A pool robot steers by sending its pump's water left, right or up. This duct surrounds the turning hood that chooses the way.

Datum: pump axis, z = 0 on the plate that the duct is screwed to.
- **Plate:** 4.2 mm screws at (-26, ±98) and (39, ±98).
- **Hood:** 76 mm across, top at z 46.2; foot gear 84 mm across, 6 high. On top are a 7 mm pivot and, 20 mm from it on the side away from the hood's port, a 6 mm pin, both 3 high. The port is 60 mm wide, from z 6.8 to 43, and is turned 90° for a side jet. Stop it 95° each way from +x.
- **Steering pinion:** 28.5 mm across at (-40.8, -34.2), up to z 8.3.
- **Side outlets:** necks begin at y ±108 and span x -18 to 32, up to z 39. They take the water at x -13 to 30, up to z 34.
- **Lid:** a socket comes down to z 50.5. Its opening is x 22.1 to 58.4, y ±57.4 at its narrowest.

Flow is 15 m³/h at 0.05 bar. With the lid open, a 12 mm finger mustn't enter. Yearly need: 30,000.

All the water ways open downward, so one core forms them and no slide is needed. ABS suits this: it sits in the dark, under only 0.05 bar, with 2.5 mm walls.

The round chamber leaves 0.5 mm beside the hood, which keeps leakage to a closed side outlet low. The way to the lid needs more. When the hood is turned to a side, the port's edge lies at x 30, and the riser begins at x 24.5. A plain riser would let part of the side jet escape upward through a gap of about 8 x 36 mm, a fifth of a side branch's area. So the chamber's round wall runs on into the riser, to x 31, and the port's edge ends behind it, with the same 0.5 mm beside the hood. The port also cuts into the hood's round shoulder, where a straight wall would leave about 40 mm² open, so the wall closes over the shoulder too. It is cored out from below, to about 3 mm. The way up past it is about 1,550 mm², still more than a branch's 43 x 34 mm. The chamber's roof has a 7.3 mm hole for the pivot and a curved slot, 6.4 mm wide, for the pin. The slot's ends stop the hood at 95° each way.

Each side branch is about 43 x 34 mm, so 4.2 l/s leaves at nearly 3 m/s. Flanges at y ±107 close the hull off round the outlets' necks.

The riser to the lid is wider, 31.5 x 110 mm inside at its foot; beside the chamber's wall, the 31.5 mm narrow to about 25. It ends 4 mm up inside the lid's socket with about 0.5 mm of play a side, so small errors in height don't matter. Nine bars cross its mouth. The gaps are at most 9.5 mm, which keeps a finger out.

CAD program (FreeCAD, mm):

```python
"""Outlet duct, drawn in the robot's coordinates: the brief's datum lies at x = 88 (PUMP_X), y = 0, z = 179 (TRAY_Z)."""

import FreeCAD as App
import Part
from FreeCAD import Vector
from math import cos, degrees, radians, sin, tan

WALL = 2.5
DRAFT = 0.6
SIDES = (-1, 1)
SCREW_HOLE = 4.5
MODULE = 1.5
PINION_TEETH = 17
NOZZLE_TEETH = 54
LINER_Z = 235
OUTLET_Y = 108
PUMP_X = 88
STEER_ANGLE, STEER_CENTRES = 220, MODULE * (NOZZLE_TEETH + PINION_TEETH) / 2
STEER_X, STEER_Y = PUMP_X + STEER_CENTRES * cos(radians(STEER_ANGLE)), STEER_CENTRES * sin(radians(STEER_ANGLE))
TRAY_Z, BRANCH_X, BRANCH_Z, BRANCH_HALF, DUCT_END = 179, (75, 118), 213, 21.5, OUTLET_Y - 1
NOZZLE_H = 46
NOZZLE_D = 76
NOZZLE_STOP = 95
STOP_PIN = (20, 6)
RISER = (112.5, 144, 55)
RISER_TOP = LINER_Z - 1.5
SCREEN_X = PUMP_X + 31     # the edge of a port that is turned to a side lies at PUMP_X + 30
GUARD_PITCH = 11
DUCT_SCREWS = [(x, y) for x in (62, 127) for y in (-98, 98)]


def polar(r, angle):
    return r * cos(radians(angle)), r * sin(radians(angle))


def rod(d, z0, z1, at=(0, 0), draft=0):
    """A round post or hole, d across at z0 and narrowing toward z1."""
    foot, way, high = Vector(*at, z0), Vector(0, 0, z1 - z0), abs(z1 - z0)
    if draft:
        return Part.makeCone(d / 2, d / 2 - high * tan(radians(draft)), high, foot, way)
    return Part.makeCylinder(d / 2, high, foot, way)


def outline(points, r=0):
    """A closed outline with its corners rounded by r, or each by its own."""
    corners, edges = [Vector(*p) for p in points], []
    radii, ends = r if isinstance(r, (list, tuple)) else [r] * len(points), []
    for k, (corner, radius) in enumerate(zip(corners, radii)):
        back, on = (corners[k - 1] - corner).normalize(), (corners[(k + 1) % len(corners)] - corner).normalize()
        half = back.getAngle(on) / 2
        middle = corner + (back + on).normalize() * (radius / sin(half) - radius) if radius else corner
        ends.append((corner + back * (radius / tan(half)), middle, corner + on * (radius / tan(half))))
    for k, arc in enumerate(ends):
        if radii[k]:
            edges.append(Part.Arc(*arc).toShape())
        edges.append(Part.LineSegment(arc[2], ends[(k + 1) % len(ends)][0]).toShape())
    return Part.Wire(edges)


def inset(points, by):
    """The corners of an anticlockwise outline, moved in."""
    moved = []
    for k, p in enumerate(points):
        a = (Vector(*p) - Vector(*points[k - 1])).normalize()
        b = (Vector(*points[(k + 1) % len(points)]) - Vector(*p)).normalize()
        shift = Vector(-a.y - b.y, a.x + b.x, 0) * (by / (1 + a.dot(b)))
        moved.append((p[0] + shift.x, p[1] + shift.y))
    return moved


def prism(points, z0, z1, r=0, draft=0, by=0):
    """An anticlockwise outline, set in by `by`, from z0 to z1 and narrowing toward z1."""

    def ring(z, more):
        return outline([(*p, z) for p in inset(points, more)], max(r - more, 0.3) if r else 0)

    if not draft:
        return Part.Face(ring(z0, by)).extrude(Vector(0, 0, z1 - z0))
    return Part.makeLoft([ring(z0, by), ring(z1, by + abs(z1 - z0) * tan(radians(draft)))], True, True)


def slab(x0, x1, y0, y1, z0, z1, r=0, draft=0, by=0):
    """A block with round corners, as given at z0 and narrowing toward z1."""
    (x0, x1), (y0, y1) = sorted((x0, x1)), sorted((y0, y1))
    return prism([(x0, y0), (x1, y0), (x1, y1), (x0, y1)], z0, z1, r, draft, by)


def lengthwise(points, x0, x1):
    """An end profile in y and z, drawn along the robot."""
    return Part.Face(outline([(x0, y, z) for y, z in points])).extrude(Vector(x1 - x0, 0, 0))


def port_screen():
    """What the riser leaves to the chamber's wall, which runs on past the edge of a port that is turned to a side."""
    low, high = TRAY_Z - 2, LINER_Z + 4
    return rod(NOZZLE_D + 1 + 2 * WALL, low, high, (PUMP_X, 0), -DRAFT).common(slab(100, SCREEN_X, -50, 50, low, high, draft=-DRAFT))


def screen_core():
    """Keeps that wall thin over the hood: a blind pocket, open to the chamber below."""
    low, high = TRAY_Z + 30, RISER_TOP - WALL
    return rod(NOZZLE_D - 1, low, high, (PUMP_X, 0), DRAFT).common(slab(RISER[0] + 0.5, SCREEN_X - WALL, -50, 50, low, high, draft=DRAFT))


def water_ways(by, z0):
    """Inside of the duct, from z0 up, or `by` outside that: nozzle chamber, gear rooms, two side branches and the riser."""
    (x0, x1), (u0, u1, half), top, r = BRANCH_X, RISER, TRAY_Z + NOZZLE_H + 0.5 + by, NOZZLE_D / 2 + 0.5 + by
    side = [(PUMP_X + BRANCH_HALF, 62), (x1, 96), (x1, OUTLET_Y + 6), (x0, OUTLET_Y + 6), (x0, 96), (PUMP_X - BRANCH_HALF, 62)]
    branches = prism([*((x, -y) for x, y in side[::-1]), *side], z0, top, 0, DRAFT, -by)
    roof = [(-150, BRANCH_Z + by), (-96, BRANCH_Z + by), (-50, top - 4), (50, top - 4), (96, BRANCH_Z + by), (150, BRANCH_Z + by)]
    ways = branches.common(lengthwise([(-150, 150), (150, 150), *roof[::-1]], 40, 150))
    profile = Part.Face(outline([(0, 0, z0), (r, 0, z0), (r - 0.45, 0, top), (0, 0, top)], [0, 0, 12 + by, 0]))
    chamber = profile.revolve(Vector(0, 0, 0), Vector(0, 0, 1), 360).translated(Vector(PUMP_X, 0, 0))
    ways = ways.fuse(chamber).removeSplitter()
    ways = ways.multiFuse([
        rod(MODULE * (NOZZLE_TEETH + 4) + 2 * by, z0, TRAY_Z + 7 + by, (PUMP_X, 0), 1),
        rod(MODULE * (PINION_TEETH + 4) + 2 * by, z0, TRAY_Z + 9.5 + by, (STEER_X, STEER_Y), 1),
    ]).removeSplitter()
    riser = slab(u0, u1, -half, half, z0, LINER_Z + 3 - by, 3, DRAFT, -by)
    return ways.multiFuse([riser] if by else [riser.cut(port_screen()), screen_core()]).removeSplitter()


def tray_plan(z0, z1):
    side = [(RISER[1] + 3, RISER[2] + 3), (134, 78), (134, DUCT_END), (55, DUCT_END), (48, 68)]
    return prism([*((x, -y) for x, y in side[::-1]), *side, (40, 20), (38, -10), (26, -26), (28, -48)], z0, z1)


def duct_ends(z0, z1):
    """Flanges that close the hull off round the necks of the side outlets."""
    return [slab(BRANCH_X[0] - 9, BRANCH_X[1] + 5, s * (DUCT_END - 2.6), s * DUCT_END, z0, z1, draft=DRAFT) for s in SIDES]


(r, d), top = STOP_PIN, TRAY_Z + NOZZLE_H
reach, bars = NOZZLE_STOP - degrees(0.2 / r), RISER[2] // GUARD_PITCH - 1
duct = water_ways(WALL, TRAY_Z).multiFuse([tray_plan(TRAY_Z, TRAY_Z + WALL), *duct_ends(TRAY_Z, BRANCH_Z + 8)]).removeSplitter()
duct = duct.cut(water_ways(0, TRAY_Z - 1))
duct = duct.common(slab(0, 160, -DUCT_END, DUCT_END, TRAY_Z, RISER_TOP))
duct = duct.multiFuse([
    slab(RISER[0] - 0.5, RISER[1] + 0.5, k * GUARD_PITCH - 1.1, k * GUARD_PITCH + 1.1, RISER_TOP, RISER_TOP - 5, draft=1)
    for k in range(-bars, bars + 1)
]).removeSplitter()
for hole in [*(rod(SCREW_HOLE, TRAY_Z, TRAY_Z + WALL, at) for at in DUCT_SCREWS), rod(7.3, top, LINER_Z, (PUMP_X, 0))]:
    duct = duct.cut(hole)

# the nozzle finds its zero once, slowly, against an end of this slot; the side jets lie 5 degrees short of the ends
centre, half = Vector(PUMP_X, 0, top), (d + 0.4) / 2
outer = [centre + Vector(*polar(r + half, 180 + a)) for a in (-reach, 0, reach)]
inner = [centre + Vector(*polar(r - half, 180 + a)) for a in (reach, 0, -reach)]
first_tip = centre + Vector(*polar(r, 180 - reach)) + Vector(*polar(half, 90 - reach))
last_tip = centre + Vector(*polar(r, 180 + reach)) + Vector(*polar(half, 270 + reach))
slot = Part.Wire([
    Part.Arc(*outer).toShape(),
    Part.Arc(outer[2], last_tip, inner[0]).toShape(),
    Part.Arc(*inner).toShape(),
    Part.Arc(inner[2], first_tip, outer[0]).toShape(),
])
duct = duct.cut(Part.Face(slot).extrude(Vector(0, 0, 4)))

result = duct.removeSplitter()
Part.show(result)
```
